Design the drawer of a toy robot's coin bank. It slides out of the back of the head and must hold 200 g of coins, up to 2 euro (25.75 × 2.2 mm). We make 100,000 a year.

Datum: y inward from the head's back face; z down from the underside of two guide ledges, at their rear ends (mm).

- Opening at the back: 48.5 wide, from z −13 to 38.5. Inside, the room widens slightly and ends at y 55.7. Its far lower corner is cut off at 45°, from y 48 at the floor to z 31.2 at the end.
- Ledges: along both sides, from x ±22 outward; their ends, at y 1.8, are the stop.
- Coins drop on edge at y 47.
- Lock, on the centre line at z −2.3: shank 8 across, 3.4 long, which also takes a washer 1.6 thick; bezel 15 across, 4.5 high, outside. Inside, a cam turns 90°; its arm is 6 wide, reaches 15 from the axis and points up when locked. Its stop lug, at right angles to the arm, is 6 wide and reaches 9 from the axis.

Only the key should turn the lock, and the drawer needs something to pull.

Two hundred grams is about 23 two-euro coins, or 27 cm³ of metal. Dropped coins lie loosely, so I use most of the room: 48 wide, 55 long and 38 deep, about 84 cm³ inside walls of 1.3 mm. A coin that lands on edge could stay standing. The far lower edge is therefore a 45° ramp, 10 mm in length and height, right under the drop, and it tips each coin back. It also clears the room's cut corner, by 2.6 mm.

The face rises 13 mm above the rim to carry the lock. It is 1.8 mm thick, which is the shank's 3.4 less the washer's 1.6, and it stops on the ledges' ends. A collar 18.6 mm across and 5 mm high surrounds the bezel. It stands 0.5 mm above it, so fingers cannot turn the lock, and it doubles as the pull. Two ribs inside end the cam's quarter turn.

It is one ABS moulding. The face and collar point sideways in the mould, so one slide forms them.

CAD program (CadQuery, mm):

```python
"""Coin drawer. z runs down from its rim, which lies 0.23 mm below the brief's datum."""

import math

import cadquery as cq

THIN = 1.3  # small shells and inner walls
RIB = 1.1  # at its tip
DRAFT = 1.0
RIB_DRAFT = 0.6
PIVOT_D = 8
PIVOT_PLAY = 0.25
DRAWER_WIDE = 48
DRAWER_LONG = 55
DRAWER_HIGH = 38
DRAWER_FACE = 13
DRAWER_PLATE = 1.8
DRAWER_RAMP = 10
LOCK_UP = 2.5
CAM_WIDE = 6
CAM_STOP = 8
BEZEL_D = 15
LOCK_COLLAR_D, LOCK_COLLAR_HIGH = 18.6, 5  # keeps fingers off the barrel, and is the drawer's pull


def rib(wide, long, at, tip, root):
    """The outline at its tip, growing by the draft toward its root."""
    high = root - tip
    grow = 2 * high * math.tan(math.radians(RIB_DRAFT))
    return (
        cq.Workplane("XY", origin=(*at, root))
        .rect(wide + grow, long + grow)
        .extrude(-high, taper=RIB_DRAFT)
    )


def drawer_body(inset=0):
    """A ramp where the coins drop kicks each one back, so that it lies down."""
    y0 = DRAWER_PLATE if inset else -5
    y1 = DRAWER_LONG - inset
    outline = cq.Sketch().rect(DRAWER_WIDE - 2 * inset, y1 - y0).vertices().fillet(2 - inset)
    body = (
        cq.Workplane("XY", origin=(0, (y0 + y1) / 2, 0))
        .placeSketch(outline)
        .extrude(DRAWER_HIGH - inset, taper=RIB_DRAFT)
    )
    # the ramp lies at 45 degrees, where y + z = ramp
    ramp = DRAWER_LONG - DRAWER_RAMP + DRAWER_HIGH - inset * math.sqrt(2)
    back, top = DRAWER_LONG + 1, DRAWER_HIGH + 1
    corner = (
        cq.Workplane("YZ")
        .polyline([(ramp - top, top), (back, ramp - back), (back, top)])
        .close()
        .extrude(DRAWER_WIDE, both=True)
    )
    return body.cut(corner)


# built upside down, with its face on y = 0
plate = (
    cq.Workplane("XY", origin=(0, (DRAWER_PLATE - 5) / 2, 0))
    .rect(DRAWER_WIDE, DRAWER_PLATE + 5)
    .extrude(-DRAWER_FACE, taper=RIB_DRAFT)
)
front = (
    cq.Workplane("XY", origin=(0, -10, 0))
    .box(2 * DRAWER_WIDE, 10, 4 * DRAWER_HIGH, centered=(True, False, True))
)
drawer = drawer_body().union(plate).cut(front).cut(drawer_body(THIN))

collar_in, collar_out = (BEZEL_D + 0.4) / 2, LOCK_COLLAR_D / 2
collar_draft = LOCK_COLLAR_HIGH * math.tan(math.radians(DRAFT))
collar = (
    cq.Workplane("XY", origin=(0, 0, -LOCK_UP))
    .polyline([
        (collar_in, 0),
        (collar_out, 0),
        (collar_out - collar_draft, -LOCK_COLLAR_HIGH),
        (collar_in + collar_draft, -LOCK_COLLAR_HIGH),
    ])
    .close()
    .revolve(360, (0, 0, 0), (0, 1, 0))
    .faces("<Y")
    .edges()
    .fillet(0.4)
)
drawer = drawer.union(collar)

for side in (-1, 1):  # the cam's stops
    drawer = drawer.union(
        rib(RIB, 5.2, (side * (CAM_STOP + RIB / 2), 3.6), CAM_WIDE / 2 - LOCK_UP + 0.02, DRAWER_HIGH - 0.7)
    )

pivot = (
    cq.Workplane("XZ", origin=(0, DRAWER_PLATE + 0.5, -LOCK_UP))
    .circle((PIVOT_D + PIVOT_PLAY) / 2)
    .extrude(DRAWER_PLATE + 1.5)
)

result = drawer.cut(pivot)
```
